Background: a fan draws air lengthwise through an electronics case. Most of it should pass the heat sinks at the bottom, but the open space under the cover is an easier way. This part closes that space, except for a little air to cool the upper circuit boards.

- It hangs, glued, from the cover's flat underside, which is the datum, and comes and goes with the cover.
- The upper faces of the boards lie 24.8 mm below the datum.
- Metal strips with bevelled top edges stand 184 mm apart on either side; the part is lowered between them.
- It leaves 300 to 450 mm² open above the boards.
- It may take up 20 mm along the air's path.
- It must not harm boards or wires that it touches, nor feed a fire. Air up to 50 °C.
- One per case, 2,000 a year.

The part only has to stop slow air, and may brush against boards and wires when the cover goes on. That calls for something soft: closed-cell, flame-retardant foam, which air does not pass and which gives way where it touches.

It is a plain block, 183.4 mm wide. That leaves 0.3 mm at each side strip, enough to slide in and too little to leak much.

Its height of 22.8 mm ends 2 mm above the boards. The slot is then 2 x 183.4 = 367 mm², in the middle of the range asked for.

Along the air's path it is 10 mm thick, half the room given.

A steel-rule die cuts it from sheet of that thickness. The corners have a radius of 1 mm, as a bent rule gives.

CAD program (CadQuery, mm):

```python
"""Cover air dam, drawn lying flat, with the origin at the middle of its outline.

The long edge at Y = +11.4 goes against the cover; Z runs along the air's path.
"""

import cadquery as cq

WIDTH = 195
HEIGHT = 110
SHEET = 1.5
FOOT_H = 12
BOTTOM, TOP = FOOT_H, FOOT_H + HEIGHT
FLOOR, CEILING, WALL = BOTTOM + SHEET, TOP - SHEET, WIDTH / 2 - SHEET
RAIL_T = 4
LIP_X = WALL - RAIL_T - 0.3
PCB = 1.6
SHORT_SPACER = 14
LONG_SPACER = 40
SINK_H = 25
SINK_TOP = FLOOR + SINK_H
LOWER_Z = SINK_TOP + SHORT_SPACER
UPPER_Z = LOWER_Z + PCB + LONG_SPACER
DAM_T = 10
DAM_GAP = 2
COVER_DAM = (2 * LIP_X, CEILING - UPPER_Z - PCB - DAM_GAP)

result = (
    cq.Workplane("XY")
    .rect(*COVER_DAM)
    .extrude(DAM_T)
    .edges("|Z")
    .fillet(1)
)
```
